We need the outer wall that closes the top and both sides of a conduit bender's drive housing. Take the main shaft's axis as datum, with depths measured back from the housing's front face.

Two upright plates fill the housing, at depths 37 to 41 and 116 to 120 mm. A ring that carries the cover screws lies at 2 to 6 mm. All three have half-round tops of 266 mm radius about the axis and straight sides 532 mm apart. The wall stands on two leg plates, each 4 mm thick, whose outer faces are 538 mm apart and whose top edges lie 335 mm below the axis. A 2 mm front cover occupies depths 0 to 2.

The wall must stiffen the plates and survive knocks on site. Dry indoor use. 1,000 a year.

The three inner plates share one outline, so a single strip can wrap them all. I make it from 3 mm S235 sheet with an inside radius of 266 mm, which lies directly on their edges for welding. Its outer faces are then 538 mm apart, flush with the legs, and the 3 mm edge stands wholly on the 4 mm leg plates.

The strip is 118 mm deep, from the back of the cover to the rear face of the back plate. It is laser-cut about 1510 mm long and rolled only in the middle, leaving a straight 335 mm at each end. One large radius means one setting of the rolls and no forming tool. It has no holes or flanges: the ring takes the cover screws, and the welds to the plates provide the stiffness. It is powder coated with the frame.

CAD program (CadQuery, mm):

```python
"""Arch. The origin lies on the main shaft's axis, with Y up; Z = 0 is the rear edge, at depth 120, and Z runs forward."""

import cadquery as cq

AXIS_Z, HALF, DEPTH = 600, 269, 120
ARCH_T = 3
COVER_T = 2
INSIDE = HALF - ARCH_T
LEG_TOP = 265

result = (
    cq.Workplane("XY")
    .moveTo(-HALF, LEG_TOP - AXIS_Z)
    .lineTo(-HALF, 0)
    .threePointArc((0, HALF), (HALF, 0))
    .lineTo(HALF, LEG_TOP - AXIS_Z)
    .lineTo(INSIDE, LEG_TOP - AXIS_Z)
    .lineTo(INSIDE, 0)
    .threePointArc((0, INSIDE), (-INSIDE, 0))
    .lineTo(-INSIDE, LEG_TOP - AXIS_Z)
    .close()
    .extrude(DEPTH - COVER_T)
)
```
